- Job: turn a link's push into the swing of a welding clamp's arm, through 135°.
- Datum: shaft axis and the mid-plane of the link.
- Link: 8 mm thick, end radius 11.5, on a hardened pin of 11.97 mm at 28 mm from the axis. The pin must stay fixed in this part.
- Bearings: two bushes of 25 mm bore, 10.6 to 20.6 mm from the mid-plane on each side. Thrust washers face inward at 9.6 mm.
- Arm: grips a 19 mm square at both ends, from 24 mm out to 34 mm, with flats parallel to the crank.
- Worst load: 800 N m held at the arm, half through each square, against 28.6 kN at the link's pin.
- The housing leaves a radius of about 40 mm for the crank's swing.
- Greased inside, spatter at the ends. Yearly need: 6,000.

Each square carries 400 N m, and a 19 mm square then sees about 280 MPa in torsion. That calls for a yield strength near 490 MPa, so the steel is 42CrMo4, hardened. A crank pressed or welded onto a straight shaft would put a joint in the path of 800 N m. Forging makes both in one piece and saves turning the shaft from bar as wide as the crank.

The crank is a fork with an 8.2 mm gap, so the link pushes between two webs and does not twist the shaft sideways. Each web is 5.4 mm thick and ends 9.5 mm from the mid-plane, 0.1 mm short of the thrust washer. The outline tapers from 28 mm at the shaft to 20.5 mm round the pin.

The pin's seat is bored 11.93 mm, a 0.04 mm press. The journals are ground to 24.96 mm. The squares are milled on the same diameter, which clips their corners and lets them pass the bushes.

The part in OpenSCAD (millimetres):

```openscad
// Crank shaft.

$fn = 96;
eps = 0.01;

CRANK = 28;
MOUTH = 0.4;  // lead-in at both ends of the pin's seat
SHAFT_D = 25;
SHAFT_PLAY = 0.04;
// 19 square ends, 68 over all
SQUARE = 19;
SQUARE_Z = 23.9;
SHAFT_Z = 34;
SQUARE_EDGE = 0.8;
HUB_D = 25;
WEB_D = 28;
WEB_Z = 9.5;
CRANK_EYE = 20.5;
FORK_Z = 4.1;  // half the fork's gap
CRANK_PIN = 12;  // the bore that runs on this part's pin
PIN_PLAY = 0.03;
PIN_PRESS = 0.04;
CRANK_SEAT = CRANK_PIN - PIN_PLAY - PIN_PRESS;  // the press seat of the pin

// Corners [a, b] and their mirror images in b.
function both_sides(half) =
    concat(half, [for (i = [len(half) - 1 : -1 : 0]) [half[i][0], -half[i][1]]]);

// A solid about Z through [diameter, z].
module turned(profile) {
    rotate_extrude()
        polygon([for (p = profile) [p[0] / 2, p[1]]]);
}

// A through hole from z = -half to half, with a lead-in at each end.
module eye(d, half) {
    turned(both_sides([
        [0, half + eps],
        [d + 2 * (MOUTH + eps), half + eps],
        [d, half - MOUTH]
    ]));
}

module crank_web() {
    hull() {
        circle(d = WEB_D);
        translate([CRANK, 0]) circle(d = CRANK_EYE);
    }
}

// What is cut away around the square at the upper end.
module square_cut() {
    translate([0, 0, SQUARE_Z])
        linear_extrude(SHAFT_Z - SQUARE_Z + eps)
            difference() {
                circle(SHAFT_D);
                square(SQUARE, center = true);
            }
}

d = SHAFT_D - SHAFT_PLAY;

difference() {
    union() {
        difference() {
            linear_extrude(2 * WEB_Z, center = true) crank_web();
            cube([100, 100, 2 * FORK_Z], center = true);
        }
        cylinder(d = HUB_D, h = 2 * (FORK_Z + eps), center = true);
        turned(both_sides([
            [0, SHAFT_Z],
            [d - 2 * SQUARE_EDGE, SHAFT_Z],
            [d, SHAFT_Z - SQUARE_EDGE]
        ]));
    }
    square_cut();
    mirror([0, 0, 1]) square_cut();
    translate([CRANK, 0, 0]) eye(CRANK_SEAT, WEB_Z);
}
```
